The main brush of a robot cleaner needs a body that carries its blades and bristles. Datum: the middle of the brush on its axis, z toward the free end, in mm.

- Drive end: a 5 mm square stands from z = −73.3 to −69.2, inside a 13.2 mm hole that ends at z = −72.2.
- Free end: a pressed-in plug, 12.44 across and 7 long, with its face at z = 70.5. The bearing cap starts at z = 71.
- Four rubber blades, moulded on later. Their feet are 2 wide at radius 8.1 and 3.6 at 9.45. Each half twists by 50° in 68.5, mirrored about the middle. End rings of 8 inner radius start at z = ±65.5.
- Between them, four rows of 32 bristle tufts, 2.4 thick, 4 apart, to be stapled in along the same twist.
- 0.15 N·m at peak, 1,000 rpm.
- 60,000 a year.

Blades need a core that stands a second moulding, and tufts one that holds staples. ABS does both.

The body is 19 mm thick between z = ±65.5, with 16 mm necks for the blades' end rings. A bore from the free end, 12.4 mm at its mouth, takes the plug and makes the core a tube. It narrows by 0.55° a side, so that the long core pin draws. Near that end the wall is 3.3 mm in the body, about 1.9 mm under the grooves and 1.8 mm in the neck; it grows toward the drive.

The blade grooves are 1.4 mm deep and widen outward, so slides can form them despite the twist. The 128 tuft holes point in too many directions for slides. They are drilled, 2.4 mm wide, through into the bore.

At the drive end an 11.2 mm spigot turns inside the 13.2 mm hole. Its square socket is 5.25 mm wide, so the brush slips on and off by hand.

The part in build123d (millimetres):

```python
"""Roller core."""

from functools import cache
from build123d import *

DRAFT = 0.6
SQUARE = 5
ROLLER_Z = 17.8
ROLLER_HALF = 68.5
CORE_R = 9.5
ROLLER_R = ROLLER_Z + 0.25
ROLLER_TWIST = 50
TUFT_PITCH = 4
TUFT_D = 2.4
NECK_R = 8
NECK_Z = 65.5
GROOVE_R = 8.1
CORE_ENDS = (-73, 70.5)


def rect(x0, x1, y0, y1, r=0):
    with BuildSketch() as sketch:
        with Locations(((x0 + x1) / 2, (y0 + y1) / 2)):
            Rectangle(abs(x1 - x0), abs(y1 - y0))
        if r:
            fillet(sketch.vertices(), r)
    return sketch.sketch


def centred(length, width, r=0):
    return rect(-length / 2, length / 2, -width / 2, width / 2, r)


def disc(r, *centres):
    with BuildSketch() as sketch:
        with Locations(*(centres or [(0, 0)])):
            Circle(r)
    return sketch.sketch


def poly(*corners, r=0):
    with BuildSketch() as sketch:
        Polygon(*corners, align=None)
        if r:
            fillet(sketch.vertices(), r)
    return sketch.sketch


def prism(profile, z0, z1, angle=DRAFT, on=Plane.XY):
    """The profile extruded from z0 to z1. Walls over 3 mm high lean in by the draft angle on the way, or out if it is negative."""
    way, bodies = Vector(0, 0, z1 - z0), []
    for face in profile.faces():
        body = Solid.extrude(face.moved(Pos(0, 0, z0)), way)
        if angle and way.length > 3:
            body = body.draft([f for f in body.faces() if abs(f.normal_at().Z) < 0.01], Plane((0, 0, z0), z_dir=way), angle)
        bodies.append(body.moved(on.location))
    return bodies[0] if len(bodies) == 1 else Part(bodies)


def pad(profile, z0, z1, angle=DRAFT, on=Plane.XY):
    add(prism(profile, z0, z1, angle, on))


def pocket(profile, z0, z1, angle=DRAFT, on=Plane.XY):
    add(prism(profile, z0, z1, angle, on), mode=Mode.SUBTRACT)


def holes(d, centres, z0, z1, angle=DRAFT, on=Plane.XY):
    pocket(disc(d / 2, *centres), z0, z1, angle, on)


def chevron(profile, half=ROLLER_HALF):
    """The profile swept along the roller as a shallow V."""
    start = profile.face().rotate(Axis.Z, -ROLLER_TWIST / 2)
    one = Solid.extrude_linear_with_rotation(start, (0, 0, 0), (0, 0, half), ROLLER_TWIST * half / ROLLER_HALF)
    return one + one.mirror(Plane.XY)


@cache
def one_blade():
    """Its flared foot lies in a groove of the core."""
    half = [(GROOVE_R, 1), (CORE_R - 0.05, 1.8), (CORE_R + 0.7, 0.6), (ROLLER_R, 0.6)]
    return chevron(poly(*[(r, -w) for r, w in half], *half[::-1]))


def tuft_places(turn=0):
    """The tufts of one row; z points outward from the core's face."""
    count = int(NECK_Z / TUFT_PITCH)
    heights = [(k + 0.5) * TUFT_PITCH for k in range(-count, count)]
    return [Pos(0, 0, z) * Rot(0, 0, turn + ROLLER_TWIST * (abs(z) / ROLLER_HALF - 0.5)) * Pos(CORE_R, 0) * Rot(0, 90, 0) for z in heights]


def tuft_holes():
    return [place for k in range(4) for place in tuft_places(45 + 90 * k)]


@cache
def roller_blank():
    """The core as it is moulded."""
    low, high = CORE_ENDS
    with BuildPart() as core:
        pad(disc(CORE_R), -NECK_Z, NECK_Z, 0)
        with PolarLocations(0, 4):
            add(one_blade(), mode=Mode.SUBTRACT)
        pad(disc(NECK_R), -ROLLER_HALF - 0.5, high, 0)
        pad(disc(5.6), -ROLLER_HALF - 0.5, low)
        holes(12.4, [(0, 0)], high, low + 7, 0.55)
        pocket(centred(SQUARE + 0.25, SQUARE + 0.25, 0.4), low, low + 7)  # drive socket
    return core.part


@cache
def make_roller_core():
    with BuildPart() as core:
        add(roller_blank())
        with Locations(*tuft_holes()):
            Cylinder(TUFT_D / 2, 2 * (CORE_R - 4), mode=Mode.SUBTRACT)
    return core.part


result = make_roller_core()
```
